The front of a 2.5 kg floor robot rests on a swivelling caster, and this part holds the caster's roller and turns with it. Heights are in mm from the floor, and the swivel axis is upright. The part turns in a round well 46 across at its mouth, which narrows to 45.5 at its ABS roof at z 33. A steel stem comes down through the roof; its end, 3.6 thick, reaches from z 33 to 26.1 and must be fixed in the part. The nylon roller is 21 long and barrel-shaped, 24 in diameter at its middle and 18.8 at the ends of its tread, and turns on a steel pin 2.5 x 26 to ISO 2338, whose length may be 0.5 over or under. The user must be able to pull roller and pin out downward to remove hair. The load is 5 N in use and 25 N when the robot is set down on its nose, and thresholds of 7 mm have to be ridden over. 100,000 a year.

The roller should trail as far as the well allows. At 8.5 mm its far side is 20.5 mm from the axis, and its barrel shape keeps the ends of the tread within that too; the corners of a plain cylinder would reach 23 mm and strike the well. The cup's radius is 21.8 mm, which clears the well by 1 mm at the cup's top, where the well is 45.6 mm across.

The pin lies in two seats that open downward through throats 2.2 mm wide. The 2.5 mm pin snaps past them and pulls out again, while the load presses it into the closed end. Acetal suits this: it springs back, and the mould's core can be stripped out of the throats. It also slides well where the 8 mm neck bears on the well's roof. The neck's bore is 3.55 mm, a press fit on the stem.

The longest pin is 26.5 mm, so seats and throats reach 13.4 mm to each side, which makes 26.8 mm from end to end. At 13.2 mm to each side they would be 0.1 mm too short for it. That leaves 1.5 mm of wall behind the pin.

The underside is a dome that starts 5.5 mm above the floor. A 7 mm edge meets it on a slope of about 30 degrees, so the cup rides up. Away from the roller the cup is hollowed to a wall of about 1.8 mm.

The part in build123d (millimetres):

```python
"""Caster cup."""

import math
from build123d import *

WALL = 2
DRAFT = 0.6
THIN_COVE = 0.7
BOSS_D = 5
CASTER_WELL_D = 46
CASTER_TRAIL = 8.5
CASTER_ROLLER_D = 24
CASTER_ROOF = 33


def outline(*points, r=0):
    with BuildSketch() as sketch:
        Polygon(*points, align=None)
        if r:
            fillet(sketch.vertices(), r)
    return sketch.sketch


def rect(x0, x1, y0, y1, r=0):
    return outline((x0, y0), (x1, y0), (x1, y1), (x0, y1), r=r)


def discs(d, *places):
    with BuildSketch() as sketch:
        with Locations(*(places or [(0, 0)])):
            Circle(d / 2)
    return sketch.sketch


def path(*steps):
    """A closed outline: (x, y) is a line to that point, (x, y, r) an arc; r > 0 turns right."""
    with BuildSketch() as sketch:
        with BuildLine():
            for a, b in zip(steps, steps[1:] + steps[:1]):
                RadiusArc(a[:2], b[:2], b[2]) if len(b) > 2 else Line(a[:2], b[:2])
        make_face()
    return sketch.sketch


def prism(sketch, z0, z1, draft=None, on=Plane.XY):
    """The sketch at z0, drawn out to z1, narrowing by the draft; faces up to 3 high need none."""
    draft = (DRAFT if abs(z1 - z0) > 3 else 0) if draft is None else draft
    way, solids = on.z_dir * math.copysign(1, z1 - z0), []
    for face in sketch.faces():
        solid = Solid.extrude(on.offset(z0) * face, way * abs(z1 - z0))
        sides = [f for f in solid.faces() if abs(f.normal_at().dot(way)) < 0.5]
        solids.append(solid.draft(sides, Plane(on.offset(z0).origin, z_dir=way), draft) if draft else solid)
    return Part(solids) if len(solids) > 1 else solids[0]


def revolved(profile, y=0):
    """A profile of (radius, z), turned about an upright axis."""
    return Solid.revolve((Plane.XZ * profile.face()), 360, Axis.Z).rotate(Axis.Z, 90).translate((0, y, 0))


def pocket(sketch, z0, z1, draft=None, on=Plane.XY):
    add(prism(sketch, z0, z1, draft, on), mode=Mode.SUBTRACT)


def turn(*profile, y=0, mode=Mode.ADD):
    add(revolved(path(*profile), y), mode=mode)


def post(places, root, tip, d=BOSS_D):
    """Drafted posts that are d across at the tip."""
    return prism(discs(d, *places), tip, root, -DRAFT)


def hole(places, d, z0, z1):
    return prism(discs(d, *places), z0, z1, 0)


def holes(places, d, z0, z1):
    add(hole(places, d, z0, z1), mode=Mode.SUBTRACT)


def inside_corners(shape, way=1):
    """Its sharp inside edges, or with way = -1 its outside ones."""
    sides = {}
    for face in shape.faces():
        for edge in face.edges():
            sides.setdefault(edge, []).append((face, edge))
    pairs = [(edge, *(face.normal_at(edge @ 0.5) for face in (left, right))) for (left, edge), (right, _) in (pair for pair in sides.values() if len(pair) == 2)]
    return ShapeList(edge for edge, a, b in pairs if way * a.cross(b).dot(edge % 0.5) < -0.4)


def at_heights(edges, *heights):
    """Those that lie level at one of these heights."""
    return ShapeList(edge for edge in edges if any(all(abs((edge @ t).Z - z) < 0.001 for t in (0, 0.5, 1)) for z in heights))


def coves(piece, radius, *heights):
    """Rounds the inside corners that the piece so far has at these heights."""
    fillet(at_heights(inside_corners(piece.part), *heights), radius)


CASTER_TOP = 27
STEM_END_D = 3.6


def caster_pocket(by=0):
    return rect(-10.9 - by, 10.9 + by, -30, CASTER_ROLLER_D / 2 - CASTER_TRAIL + 0.8 + by)


r = CASTER_WELL_D / 2 - 1.2
with BuildPart() as piece:
    turn((0, 5.5), (10, 5.5), (r - 0.15, 17, -11.7), (r, CASTER_TOP), (0, CASTER_TOP))
    hollow = revolved(path((0, 7.3), (10, 7.3), (r - 1.95, 17, -9.9), (r - 1.8, CASTER_TOP), (0, CASTER_TOP)))
    add(hollow - prism(caster_pocket(2.6) + rect(-15, 15, -CASTER_TRAIL - 3.2, -CASTER_TRAIL + 3.2), 5, CASTER_TOP + 1), mode=Mode.SUBTRACT)
    pocket(caster_pocket(), 5, CASTER_TOP - WALL)
    add(post([(0, 0)], CASTER_TOP - 1, CASTER_ROOF - 0.05, 8))
    coves(piece, THIN_COVE, CASTER_TOP - WALL, CASTER_TOP)
    holes([(0, 0)], STEM_END_D - 0.05, CASTER_TOP - WALL, CASTER_ROOF)
    # The roller's pin, which may be 26.5 long, snaps up past a throat, and pulls out again for cleaning
    pocket(discs(2.5, (-CASTER_TRAIL, CASTER_ROLLER_D / 2)), -13.4, 13.4, 0, Plane.YZ)
    pocket(rect(-13.4, 13.4, -CASTER_TRAIL - 1.1, -CASTER_TRAIL + 1.1), CASTER_ROLLER_D / 2 - 0.5, 5, -5)

result = piece.part
```
